The sliding part of a two-piece boom that carries glass panes. Distances are from its rear end.
- It slides inside a tube that measures 112 × 172 mm inside, on pads at least 5 mm thick at the sides and 10 mm above and below, seats included.
- Pads are screwed to all four of its faces at 80 mm, each by two M5 screws 50 mm apart across the face. The upper and lower pads are 6 mm thick and lie on 4 mm steel seats, welded to the tube, that back them over its round corners.
- A roller under it stands at 505 mm when it is out and at 1,155 mm when it is in.
- Two head plates, 100 mm apart inside, are welded to its sides from 1,357 to 1,430 mm.
- Worst load: 440 kg hanging at 2,280 mm with the boom out, where the load limiter stops lowering, plus about 2 kN m at the roller from the head's own weight.
- Outdoor use, 200 a year.

The space and the head plates leave one natural size: 112 less two 5 mm pads is 102 mm, and the plates stand 100 mm apart, so the tube is 100 wide. Its height of 150 mm leaves 11 mm above and below for seats, pads and shims.

Out at the roller the load gives 440 × 9.81 × 1.775 = 7.7 kN m, with the head about 9.7 kN m. A 6 mm wall has a section modulus of about 111,000 mm³, so the stress is some 87 MPa. S355 leaves a wide margin for shocks. The wall also gives the M5 screws more than seven turns of thread, so the pads need no nuts inside a closed tube.

It is standard rectangular hollow section, sawn to 1,430 mm, then drilled and tapped in a jig: two holes in each face, 80 mm from the rear.

The part in FreeCAD (millimetres):

```python
"""Inner boom, along y about its own axis. y counts from the boom's pivot: the rear end lies at 770, the front end at 2200."""

import FreeCAD as App
import Part
from FreeCAD import Vector

INNER_W = 100
INNER_H = 150
INNER_WALL = 6
INNER_REAR = 770
INNER_FRONT = 2200
PAD_PITCH = 50
REAR_PAD_S = 850
SIDES = (1, -1)  # right, left


def rounded_bar(w, h, length, corner):
    """A solid bar along y from the origin, its four long edges rounded."""
    bar = Part.makeBox(w, length, h, Vector(-w / 2, 0, -h / 2))
    long_edges = [e for e in bar.Edges if e.BoundBox.YLength > length / 2]
    return bar.makeFillet(corner, long_edges)


def hollow(w, h, wall, length, corner=None):
    """A rectangular hollow section; EN 10219, unless its corner is given."""
    corner = corner or 2 * wall
    outer = rounded_bar(w, h, length, corner)
    return outer.cut(rounded_bar(w - 2 * wall, h - 2 * wall, length, corner - wall))


def holes(shape, d, points, direction):
    """Holes right through the boom, along direction both ways from the points."""
    reach = INNER_H
    drills = [Part.makeCylinder(d / 2, 2 * reach, p - direction * reach, direction) for p in points]
    return shape.cut(drills)


boom = hollow(INNER_W, INNER_H, INNER_WALL, INNER_FRONT - INNER_REAR)
boom = boom.translated(Vector(0, INNER_REAR, 0))
boom = holes(boom, 5, [Vector(s * PAD_PITCH / 2, REAR_PAD_S, 0) for s in SIDES], Vector(0, 0, 1))
boom = holes(boom, 5, [Vector(0, REAR_PAD_S, s * PAD_PITCH / 2) for s in SIDES], Vector(1, 0, 0))

result = boom
Part.show(result)
```
